- Job: the floor plate under a leaning steel column that carries two robot arms in a pizza kitchen.
- Datum: plate centre, x pointing backward, away from the arms.
- The column is welded on top. It covers x = −113 to 170 mm and y = ±100 mm. A rib on each side, at x = −15 mm, reaches y = ±175 mm.
- Floor: level concrete, suited to M12 anchors. A round patch of 650 mm is free.
- Load: 2,000 N m tipping forward, sudden stops included.
- Staff walk past and mop round it, so nothing may stand up to catch a shoe or a cloth.
- Needed: 20 a year.

The plate must spread 2,000 N m into the floor and stay smooth on top. I cut it from S235 plate, which welds readily to the column.

- **Outline:** a 550 mm disc, inside the 650 mm patch, with no corners to trip on. Its top edge is rounded to 10 mm.
- **Anchors:** six on a 480 mm circle. The most loaded one pulls 4 × 2,000 / (6 × 0.48) = 2.8 kN. The first lies at 30°, so the pair beside the ribs sits at y = ±240 mm, about 50 mm clear of them.
- **Heads:** 13.5 mm holes with 90° countersinks, 26.9 mm wide, bring the anchor heads flush.
- **Thickness:** 25 mm. Strength would allow less, but bending stiffness goes with the cube, and a 12 mm plate would be nine times softer under the column.

The part in CadQuery (millimetres):

```python
"""Pedestal foot."""

import cadquery as cq

FOOT_D, FOOT_T, FOOT_EDGE, ANCHOR_CIRCLE, ANCHORS = 550, 25, 10, 480, 6

ANCHOR_HOLE = 13.5
ANCHOR_HEAD = 26.9

# Evenly spaced places; the first lies half a step off the x axis
result = (
    cq.Workplane("XY")
    .circle(FOOT_D / 2)
    .extrude(FOOT_T)
    .faces(">Z")
    .edges()
    .fillet(FOOT_EDGE)
    .faces(">Z")
    .workplane(origin=(0, 0, FOOT_T))
    .polarArray(ANCHOR_CIRCLE / 2, 180 / ANCHORS, 360, ANCHORS)
    .cskHole(ANCHOR_HOLE, ANCHOR_HEAD, 90)
)
```
